Standing on a fuel tank's floor, this part carries a level sensor and a hose inlet, and slides in a sleeve above. Origin: the strut spring's seat on the sliding axis, x down.

- Floor at x 95, push up to 40 N.
- Sleeve bore 17.25 mm. Extended, it spans x -133 to -73. Its 2.8 mm key, on the -y side, reaches in to 6.2 mm from the axis and ends at x -76. Its barb, on the +z side, reaches in to 7.25 mm, from x -111 to -104, and must hold the strut extended. Stroke 40 mm.
- Spring 23.5 mm outside, 20.7 inside, 8 to 26 N.
- Sensor on a face at z 15.5, gripping 2.5 mm of thickness. Legs 2 x 14 mm at x -14.5 and 44.5, y -16, with 1.2 mm barbs facing outward; 3.5 mm dowel at (-3, -25).
- Upright 18 mm inlet on a 2 mm thick collar, fitted from below; ledge 32 mm above the floor.
- Fuel, -40 to +80 C. 40,000 a year.

Rod, deck, foot and inlet holder make one acetal moulding, so nothing has to be joined under fuel. The tool parts through the rod's axis.

A solid 17 mm rod would sink and lose its roundness. It is cored from behind to a web of about 2 mm, with cross ribs every 14.3 mm. The keyway stops at x -36, so the sleeve's key meets its end after 40 mm. The flat for the barb runs from x -111 to -63; its upper end holds the strut against the spring. A 20.2 mm spigot centres the coil.

An arch joins the deck to a box foot of about 54 x 25 mm, both cored to walls near 2 mm. The deck's slots let the sensor's legs flex inward and give their barbs level lands beneath. The dowel's hole has 0.2 mm of play.

The inlet holder is a C, open on one side. Two slots free a tongue in its wall, whose barb snaps under the inlet's ledge.

CAD program (FreeCAD, mm):

```python
"""Carrier."""

import math

import FreeCAD as App
import Part
from FreeCAD import Vector

DRAFT, WALL, PLAY = 0.6, 2, 0.25
SLEEVE_X1 = 110
LATCH_X = 75
ROD_D, ROD_L, SEAT_D = 17, 130, 24
ROD_CELL, ROD_CELLS = 14.3, 9
FLAT_Z, KEY_W, KEY_R, STROKE = 7, 2.8, 6.2, 40
DECK_X, DECK_Z, DECK_T, DECK_FRONT = -20, 15.5, 2.5, -36
BACK = 10
ARCH_X, FOOT_X, SOLE_X, FOOT_Z, FOOT_FRONT = 12, 50, 95, -10, -44
CLIP_X, CLIP_Y, CLIP_Z, CLIP_END, INLET_D = 63, -32, -28, -38, 18
SPRING_L = 76
SPIGOT_D = 20.2
SPIGOT_L = 3
PIVOT_X, PIVOT_Y = 15, -35
LEG_X, LEG_Y, LEG_T, LEG_L, LEG_BARB = 29.5, 19, 2, 14, 1.2
DOWEL_AT, DOWEL_D = (-18, 10), 3.5  # off centre, so that the sensor fits one way only


def span(u0, u1, v0, v1):
    """The corners of a rectangle."""
    return [(u0, v0), (u1, v0), (u1, v1), (u0, v1)]


def centred(width, height):
    """The corners of a rectangle about the origin."""
    return span(-width / 2, width / 2, -height / 2, height / 2)


def row(centre, pitch, count):
    """Evenly spaced positions about a centre."""
    return [centre + pitch * (i - (count - 1) / 2) for i in range(count)]


def across(y, x=0, z=0):
    """The x-z plane at y, facing -y."""
    return App.Placement(Vector(x, y, z), App.Rotation(Vector(1, 0, 0), 90))


def lengthwise(x, y, z):
    """The y-z plane at x, facing +x."""
    return App.Placement(Vector(x, y, z), App.Rotation(Vector(1, 1, 1), 120))


def outline(points, radius=0, inset=0, z=0):
    """A polygon, given counter-clockwise, with its sides moved inwards and its corners rounded."""
    corners = [Vector(u, v, z) for u, v in points]
    starts, ends, arcs = [], [], []
    for i, p in enumerate(corners):
        a = (p - corners[i - 1]).normalize()
        b = (corners[(i + 1) % len(corners)] - p).normalize()
        corner = p + Vector(-a.y - b.y, a.x + b.x, 0) * (inset / (1 + a.dot(b)))
        if not radius:
            starts.append(corner)
            continue
        r = radius - inset if a.cross(b).z > 0 else radius + inset
        half = a.getAngle(b) / 2
        start = corner - a * (r * math.tan(half))
        end = corner + b * (r * math.tan(half))
        top = corner + (b - a).normalize() * (r / math.cos(half) - r)
        starts.append(start)
        ends.append(end)
        arcs.append(Part.Arc(start, top, end).toShape())
    if not radius:
        return Part.makePolygon(starts + starts[:1])
    edges = []
    for i, arc in enumerate(arcs):
        edges.append(arc)
        edges.append(Part.LineSegment(ends[i], starts[(i + 1) % len(starts)]).toShape())
    return Part.Wire(edges)


def prism(plane, points, length, taper=0, radius=0):
    """A polygon extruded from a plane; a positive taper narrows it."""
    if taper:
        inset = abs(length) * math.tan(math.radians(taper))
        solid = Part.makeLoft(
            [outline(points, radius), outline(points, radius, inset, length)], True, True
        )
    else:
        solid = Part.Face(outline(points, radius)).extrude(Vector(0, 0, length))
    solid.Placement = plane
    return solid


def slot(length, width, z=0):
    """The outline of a slot with round ends."""
    a, r = (length - width) / 2, width / 2
    return Part.Wire([
        Part.Arc(Vector(a, -r, z), Vector(a + r, 0, z), Vector(a, r, z)).toShape(),
        Part.LineSegment(Vector(a, r, z), Vector(-a, r, z)).toShape(),
        Part.Arc(Vector(-a, r, z), Vector(-a - r, 0, z), Vector(-a, -r, z)).toShape(),
        Part.LineSegment(Vector(-a, -r, z), Vector(a, -r, z)).toShape(),
    ])


def deck_openings():
    """A coring over the arch, the slots for the sensor's legs and the hole for its dowel."""
    coring = Part.makeBox(
        5, BACK - WALL - DECK_FRONT - 4, WALL, Vector(25, DECK_FRONT + 4, DECK_Z - WALL)
    )
    width, length = LEG_T + LEG_BARB + PLAY, LEG_L + PLAY
    legs = [
        Part.makeBox(
            width, length, DECK_T,
            Vector(x - width / 2, PIVOT_Y + LEG_Y - length / 2, DECK_Z - DECK_T),
        )
        for x in row(PIVOT_X, 2 * LEG_X - LEG_BARB, 2)
    ]
    dowel = Part.makeCylinder(
        DOWEL_D / 2 + 0.1, DECK_T,
        Vector(PIVOT_X + DOWEL_AT[0], PIVOT_Y + DOWEL_AT[1], DECK_Z - DECK_T),
    )
    return [coring, *legs, dowel]


def catch_slots():
    """The two slots that free the catch of the inlet holder."""
    growth = 2 * 8 * math.tan(math.radians(1))
    slots = []
    for z in row(CLIP_Z + 1, 6.5, 2):
        solid = Part.makeLoft([slot(34, 1.8), slot(34 + growth, 1.8 + growth, 8)], True, True)
        solid.Placement = across(CLIP_Y - 5, CLIP_X, z)
        slots.append(solid)
    return slots


r, under = ROD_D / 2, DECK_Z - DECK_T
catch = LATCH_X - SLEEVE_X1 - SPRING_L
middle = (WALL - ROD_CELLS * ROD_CELL) / 2

# Ribbed rod with the spring's seat
body = Part.Face(outline([
    (-ROD_L, 0), (FOOT_X + 1, 0), (FOOT_X + 1, r), (WALL, r), (WALL, SEAT_D / 2), (0, SEAT_D / 2), (0, SPIGOT_D / 2),
    (-SPIGOT_L, SPIGOT_D / 2), (-SPIGOT_L, r), (2 - ROD_L, r), (-ROD_L, r - 1),
])).revolve(Vector(0, 0, 0), Vector(1, 0, 0), 360)
body = body.cut(Part.makeBox(STROKE + 8, 2 * r, 2, Vector(catch, -r, FLAT_Z)))  # flat for the latch
w = (KEY_W + PLAY) / 2
body = body.cut([  # keyway; its end stops the stroke
    prism(across(PLAY - KEY_R), span(-ROD_L, STROKE - SPRING_L, -w, w), 5),
    prism(across(PLAY - KEY_R), span(STROKE - SPRING_L + 5, 0, -w, w), 5),
])
for z in row(0, 8.4, 2):
    body = body.cut([
        prism(across(-6, x, z), centred(ROD_CELL - WALL, 2.2), 5)
        for x in row(middle, ROD_CELL, ROD_CELLS)
    ])
    body = body.cut([
        prism(across(-6, x, z), centred(10 - WALL, 2.2), 5) for x in row(ARCH_X + 6, 10, 3)
    ])

# The rod is cored from behind
body = body.cut([
    prism(across(-3.8, x), centred(ROD_CELL - WALL, 10.2), -SEAT_D / 2 - 3.8, -DRAFT, 1.5)
    for x in row(middle, ROD_CELL, ROD_CELLS)
])
body = body.cut([
    prism(across(-3.8, x), centred(14, 10.2), -SEAT_D / 2 - 3.8, -DRAFT, 1.5)
    for x in row(FOOT_X / 2, 16, 3)
])

# Deck on its arch, and the box foot
run, rise = FOOT_X + WALL - ARCH_X, under - FOOT_Z - 0.5
arch_r = (run**2 + rise**2) / (2 * rise)
arch_a = math.asin(run / arch_r)


def on_arch(radius, angle, y):
    """The point at an angle from the arch's crown, on a circle about the arch's centre."""
    return Vector(ARCH_X + radius * math.sin(angle), y, under - arch_r + radius * math.cos(angle))


def arch_space(y):
    """The outline of the space under deck and arch, which widens away from y = 0."""
    radius, angle = arch_r + abs(y) * math.tan(math.radians(DRAFT)), arch_a + 0.2
    crown, end, centre = on_arch(radius, 0, y), on_arch(radius, angle, y), on_arch(0, 0, y)
    sides = Part.makePolygon([
        end, centre, Vector(DECK_X - 5, y, centre.z), Vector(DECK_X - 5, y, crown.z), crown,
    ])
    return Part.Wire([Part.Arc(crown, on_arch(radius, angle / 2, y), end).toShape()] + sides.Edges)


for y in (DECK_FRONT, BACK):
    bracket = prism(across(0), span(DECK_X, FOOT_X + WALL, FOOT_Z - 2, DECK_Z + 1), -y, DRAFT)
    space = Part.makeLoft([arch_space(0), arch_space(y)], True, True)
    body = body.fuse(bracket.cut(space))
inner, outer = arch_r - 0.9, arch_r + 0.9
y = DECK_FRONT + 4
step = Part.Wire([
    Part.Arc(on_arch(outer, 0, y), on_arch(outer, arch_a / 2, y), on_arch(outer, arch_a, y)).toShape(),
    Part.LineSegment(on_arch(outer, arch_a, y), on_arch(inner, arch_a, y)).toShape(),
    Part.Arc(on_arch(inner, arch_a, y), on_arch(inner, arch_a / 2, y), on_arch(inner, 0, y)).toShape(),
    Part.LineSegment(on_arch(inner, 0, y), on_arch(outer, 0, y)).toShape(),
])
body = body.cut(Part.Face(step).extrude(Vector(0, -4, 0)))  # step along the arch's edge
foot = [(FOOT_X, FOOT_Z - 0.5), (SOLE_X, FOOT_Z), (SOLE_X, DECK_Z + 0.6), (FOOT_X, DECK_Z + 0.6)]
front = prism(across(0), foot, -FOOT_FRONT, DRAFT, 2.5)
front = front.makeFillet(0.8, [e for e in front.Edges if e.BoundBox.YMax < FOOT_FRONT + 0.1])
body = body.fuse(front)
body = body.fuse(prism(across(0), foot, -BACK, DRAFT, 2.5))
body = body.cut(Part.makeBox(400, 400, 10, Vector(-200, -200, DECK_Z)))
body = body.fuse(prism(  # guard in front of the sensor
    across(DECK_FRONT + WALL),
    [(PIVOT_X + 5, DECK_Z), (FOOT_X, DECK_Z), (FOOT_X - 6, DECK_Z + 5), (PIVOT_X + 6, DECK_Z + 2)],
    WALL,
))
body = body.fuse(  # web between rod and deck
    prism(across(WALL / 2), span(0, 36, r - 1, under + 0.3), WALL)
)

# Arch and foot are cored from behind
arch_core = [(32, under + 0.4), (32, 10.8), (41, 5.3), (FOOT_X, -3.7), (FOOT_X, under + 0.4)]
body = body.cut(prism(across(BACK), arch_core, BACK - DECK_FRONT - WALL, DRAFT, 1))
cell = (SOLE_X - FOOT_X - WALL) / 2
body = body.cut([
    prism(
        across(BACK, x, (DECK_Z + FOOT_Z) / 2),
        centred(cell - WALL, DECK_Z - FOOT_Z - 2 * WALL),
        BACK - FOOT_FRONT - WALL, DRAFT, 1.5,
    )
    for x in row((FOOT_X + SOLE_X) / 2, cell, 2)
])
body = body.fuse([  # level lands for the sensor's barbs
    prism(across(0, x, under + 0.5), centred(LEG_BARB + PLAY, 1), -DECK_FRONT - 1)
    for x in row(PIVOT_X, 2 * LEG_X + LEG_T + LEG_BARB + PLAY, 2)
])
body = body.cut(deck_openings())

# Holder for the transfer hose's inlet, with its gusset and catch
k = INLET_D / 2
body = body.fuse(prism(
    lengthwise(CLIP_X, CLIP_Y, 0),
    span(-k - 2.4, k + 2.4, CLIP_END, FOOT_Z + 1.5),
    SOLE_X - CLIP_X - 2, DRAFT,
))
body = body.fuse(prism(
    lengthwise(CLIP_X, CLIP_Y + k + WALL, FOOT_Z + 1), [(0, 0), (0, -16), (16, 0)], WALL
))
depth = SOLE_X - CLIP_X
widening = 2 * depth * math.tan(math.radians(DRAFT))
z0, z1 = CLIP_Z + 8.5, FOOT_Z - 0.5
clip = lengthwise(CLIP_X, CLIP_Y, CLIP_Z)
ring = Part.makeCone(k + 2.4, k + 2.4 - widening / 2, depth)
ring.Placement = clip
relief = Part.makeLoft([  # opening above the holder's ring
    outline(centred(2 * k, z1 - z0)),
    outline(centred(2 * k + widening, z1 - z0 + widening), z=depth),
], True)
relief.Placement = lengthwise(CLIP_X, CLIP_Y, (z0 + z1) / 2)
relief = relief.cut(ring)
bore = Part.makeCone(k, k + widening / 2, depth)
bore.Placement = clip
mouth = prism(
    clip,
    [(-k, CLIP_END - CLIP_Z - 1), (k, CLIP_END - CLIP_Z - 1), (k - 0.8, 0), (0.8 - k, 0)],
    depth, -DRAFT,
)
body = body.cut(relief).cut(bore).cut(mouth)
body = body.fuse(prism(  # barb
    App.Placement(Vector(CLIP_X, CLIP_Y - k, CLIP_Z - 2), App.Rotation()),
    [(0, -1), (5, -1), (1, 1), (0, 1)],
    6,
))
body = body.cut(catch_slots())
bead = Part.Face(slot(16, 2.5)).extrude(Vector(0, 0, 2))
bead.Placement = across(CLIP_Y - k - 1.5, SOLE_X - 3.5, CLIP_END + 9).multiply(
    App.Placement(Vector(0, 0, 0), App.Rotation(Vector(0, 0, 1), 90))
)
body = body.fuse(bead)  # bead at the holder's sole

result = body.removeSplitter()
Part.show(result)
```
